We want the stacker's controls wired and tested on a bench, then hung in the truck as one unit. Your part carries them on the front of the bulkhead.

Measured from its centre (y to the left, z up), the bulkhead has M6 threads at y = ±328, z = ±84. It is free from z = -101 to 96 and |y| up to 360.

Devices with 4 mm ears, held by M5 x 10 screws, at y (z, z):
- controllers -235 and -92 (-76, 56)
- converter 21 (1, 79)
- fuses and contactors 98, 155, 229, 305 (-68, 48)
- resistor: y = 196 and 262, both at z = 76.

A circuit board on spacers needs M3 at y = -29 and 71, z = -85 and -15. The devices weigh 5 kg; the converter and resistor get warm. Screws go in from the front only, as the back lies on the bulkhead. 400 a year.

With the back against the bulkhead there is no room for nuts, so every device is screwed into the plate itself. That sets the thickness: the M5 x 10 screws pass 4 mm ears and reach 6 mm into the thread, and 8 mm plate keeps their tips off the bulkhead.

The plate is 690 x 190 mm, which fits the free height with 1 mm left at the top and 6 at the bottom, and takes in all devices and the four corner screws.

I choose aluminium 5052. It spreads the warmth of the converter and resistor and passes it to the bulkhead. At 2.8 kg, against about 8 in steel, one person can lift the wired unit into the truck. It stays bare, so no paint has to be cleared from the threads.

The laser cuts the outline, with 6 mm corners, and the four 6.6 mm mounting holes. Sixteen M5 and four M3 threads are then tapped through.

The model, in build123d:

```python
"""Electrical plate.

x = 0 is its back, +x the front, +y the left; z = 0 is the floor, 1,110 mm below the plate's centre.
For UNITS, and the constants and functions that serve it, x counts from the fork heel, where the plate's front is at 210.
"""

from build123d import *

SIDES = (-1, 1)  # right, left
UP = (0, 0, 1)
FORE = (1, 0, 0)
AFT = (-1, 0, 0)
LEFT = (0, 1, 0)
CLEAR = {3: 3.4, 4: 4.5, 5: 5.5, 6: 6.6, 8: 9, 10: 11, 16: 17}  # ISO 273, medium; M16 fine
FORK_Y = 195
FOLD_X = 66
WIRE_Y = 195
WALL_X = 192
WALL_T = 10
FACE_X = WALL_X + WALL_T
RAM_X = 96
SHROUD_NOSE = 305
CAMERA_Z = 1750
PANEL_AT, GEAR_PLATE = (0, 1110), (690, 190, 8)
GEAR_PLATE_HOLES = [(s * 328, PANEL_AT[1] + k * 84) for s in SIDES for k in SIDES]
STOP_BOARD_AT = (21, 1060)
STOP_BOARD_HOLES = [(u, v) for u in (-50, 50) for v in (-35, 35)]
UNITS = {  # place of the base's middle, the way it faces, width, height, depth, sockets
    "Navigation controller": ((FACE_X + GEAR_PLATE[2], -235, 1100), FORE, 170, 146, 40, 16),
    "Safety controller": ((FACE_X + GEAR_PLATE[2], -92, 1100), FORE, 108, 146, 70, 18),
    "Converter": ((FACE_X + GEAR_PLATE[2], 21, 1150), FORE, 100, 92, 45, 4),
    "Main fuse": ((FACE_X + GEAR_PLATE[2], 98, 1100), FORE, 36, 130, 36, 2),
    "Main contactor": ((FACE_X + GEAR_PLATE[2], 155, 1100), FORE, 70, 130, 60, 6),
    "Second contactor": ((FACE_X + GEAR_PLATE[2], 229, 1100), FORE, 70, 130, 60, 6),
    "Branch fuses": ((FACE_X + GEAR_PLATE[2], 305, 1100), FORE, 74, 130, 50, 6),
    "Precharge resistor": ((FACE_X + GEAR_PLATE[2], 229, 1186), FORE, 34, 80, 14, 0),
    "Pump controller": ((FACE_X, 280, 930), FORE, 140, 140, 55, 8),
    "Traction drive": ((FACE_X, 147, 450), FORE, 90, 210, 60, 10),
    "Steering drive": ((FACE_X, -255, 520), FORE, 90, 140, 45, 6),
    "Isolator": ((FACE_X, 150, 1256), FORE, 70, 98, 40, 0),
    "Minus bar": ((FACE_X, 125, 990), FORE, 36, 150, 30, 5),
    "Sounder": ((FACE_X, -265, 390), FORE, 70, 98, 40, 1),
    "Height encoder": ((WALL_X, WIRE_Y, 235), AFT, 70, 110, 80, 0),
    "Fork junction box": ((FOLD_X, -FORK_Y, 180), FORE, 60, 90, 24, 4),
    "Rear lidar": ((RAM_X - 10, 0, 85), AFT, 56, 84, 30, 0),
    "Depth camera": ((SHROUD_NOSE, 0, CAMERA_Z), FORE, 84, 88, 42, 0),
}


def at(point, z=UP, x=None):
    """A place at point whose own z looks that way."""
    return Location(Plane(point, x_dir=x or (LEFT if abs(Vector(z).X) > 0.99 else FORE), z_dir=z))


def rod(d, start, end, points=((0, 0),), plane=Plane.XY, mode=Mode.ADD):
    """Round bosses between two heights over a plane."""
    with Locations(plane.offset((start + end) / 2)), Locations(*points):
        Cylinder(d / 2, end - start, mode=mode)


def bore(d, start, end, points=((0, 0),), plane=Plane.XY):
    rod(d, start, end, points, plane, Mode.SUBTRACT)


def unit_place(name):
    point, way = UNITS[name][:2]
    return at(point, way, UP if name in ("Rear lidar", "Precharge resistor", "Minus bar") else (0, way[0], 0))


def unit_ears(name):
    """Where a unit's two screws enter what carries it."""
    return [(unit_place(name) * Pos(0, k * (UNITS[name][3] / 2 - 7))).position for k in SIDES]


def unit_holes(*xs):
    """The (y, z) of the screws of all units that stand on these faces."""
    return [(p.Y, p.Z) for name, u in UNITS.items() if u[0][0] in xs for p in unit_ears(name)]


w, h, t = GEAR_PLATE
with BuildPart() as p:
    with BuildSketch(Plane.YZ), Locations(PANEL_AT):
        RectangleRounded(w, h, 6)
    extrude(amount=t)
    bore(CLEAR[6], 0, t, GEAR_PLATE_HOLES, Plane.YZ)
    bore(5, 0, t, unit_holes(FACE_X + t), Plane.YZ)
    bore(3, 0, t, [(STOP_BOARD_AT[0] + u, STOP_BOARD_AT[1] + v) for u, v in STOP_BOARD_HOLES], Plane.YZ)

result = p.part
```
